- Job: the lower of two decks of a 15.7 kg folding drone. It holds the front arms' hinges and joins the frames above to the spine below.
- Datum: body centre; x across, y to the rear, in mm.
- Arm pivots: 5 mm pins at (±44, −117).
- Lock block on top: 3 mm dowels at (±14.5, −153); M3 at (±9, −145) and (±28, −145).
- Side frames on top, 6 mm thick, centred on x ±65, y −98 to 98: M3 at y −91, −50, −6, 29, 91.
- Spacers, 7 mm across: M3 at (±37, −50) and (±37, 29).
- Spine below, on x 0: M3 at y −94, −50, 29, 93.
- Battery leads rise at (0, −117) through a grommet for a 22 mm hole.
- Load: each arm pulls or pushes its pivot hole with 850 N in the deck's plane.
- Outdoors, in rain. 100 a year.

The pivot holes decide the sheet. 850 N on a 5 mm pin in 2 mm of metal is 850 / (5 × 2) = 85 MPa, which 7075-T6 carries with a wide margin, so 2 mm is enough.

It is routed flat on a spoil board. Pivot and dowel holes are reamed, because they set where the arms stand; the screw holes are 3.4 mm clearance. The sheet is then black anodised, because bare 7075 pits in rain; the reamed sizes allow for the film.

The outline follows the loads. It is 136 mm wide over the side frames and narrows to 108 mm at the hinges, leaving 7.5 mm of metal outside each pivot hole. In front it tapers to the lock block.

Between the spine's screws little force crosses the sheet, so six windows, 42 mm wide, take out weight. What stays is a 24 mm strip over the spine, 14 mm along each edge, and 18 mm cross strips that carry the spacers. Window corners have a 6 mm radius, to suit the cutter and spread stress.

The part in build123d (millimetres):

```python
"""Lower deck."""

from build123d import *

PIVOT_X, PIVOT_Y = 44, 117  # the arms' hinges
DOWEL_D = 3
PLATE = 2
CHASSIS_X, RAIL_T, RAIL_Y = 68, 6, 98
RAIL_X = CHASSIS_X - RAIL_T / 2
BLOCK_Y = 137
BLOCK_T = 21
PLATE_END = [(32, BLOCK_Y + BLOCK_T), (54, 136), (54, 114), (CHASSIS_X, 100)]
RAIL_SCREWS_LOW = (-91, -50, -6, 29, 91)
BLOCK_SCREWS = [(x, BLOCK_Y + 8) for x in (-28, -9, 9, 28)]
BLOCK_DOWELS = [(x, BLOCK_Y + 16) for x in (-14.5, 14.5)]  # through both plates and the block
STACK_X, STACK_YS = 37, (-50, 29)  # the spacers' screws
STACK = [(side * STACK_X, y) for side in (1, -1) for y in STACK_YS]
KEEL_SCREWS = (-94, *STACK_YS, 93)
RISER_Y = -117
RISER_D = 22
PIVOT_D = 5
CLEAR = {2.5: 2.9, 3: 3.4}


def paired(points):
    return [(side * x, y) for side in (1, -1) for x, y in points]


def mirrored(half):
    """A whole outline from its right half."""
    return half + [(-x, y) for x, y in reversed(half)]


def outline(points, r=0):
    area = sum(a[0] * b[1] - a[1] * b[0] for a, b in zip(points, points[1:] + points[:1]))
    with BuildSketch() as s:
        Polygon(*(points if area > 0 else points[::-1]), align=None)
        if r:
            fillet(s.vertices(), r)
    return s.sketch


def panel(x0, x1, y0, y1, r=0):
    return outline([(x0, y0), (x1, y0), (x1, y1), (x0, y1)], r)


def hinge_holes(end):
    """In the sketch of a plate: the holes for the pivots and the lock block at that end."""
    with Locations(paired([(PIVOT_X, end * PIVOT_Y)])):
        Circle(PIVOT_D / 2, mode=Mode.SUBTRACT)
    with Locations([(x, end * y) for x, y in BLOCK_DOWELS]):
        Circle(DOWEL_D / 2, mode=Mode.SUBTRACT)
    screw_holes([(x, end * y) for x, y in BLOCK_SCREWS])


def screw_holes(points):
    with Locations(points):
        Circle(CLEAR[3] / 2, mode=Mode.SUBTRACT)


with BuildPart() as p:
    with BuildSketch():
        add(outline(mirrored([(x, -y) for x, y in PLATE_END] + [(CHASSIS_X, RAIL_Y + 2)]), 4))
        hinge_holes(-1)
        screw_holes(paired([(RAIL_X, y) for y in RAIL_SCREWS_LOW]) + STACK + [(0, y) for y in KEEL_SCREWS])
        with Locations((0, RISER_Y)):
            Circle(RISER_D / 2, mode=Mode.SUBTRACT)
        for front, rear in zip(KEEL_SCREWS, KEEL_SCREWS[1:]):  # windows between the cross strips
            with GridLocations(66, 0, 2, 1):
                add(panel(-21, 21, front + 9, rear - 9, 6), mode=Mode.SUBTRACT)
    extrude(amount=PLATE)

result = p.part
```
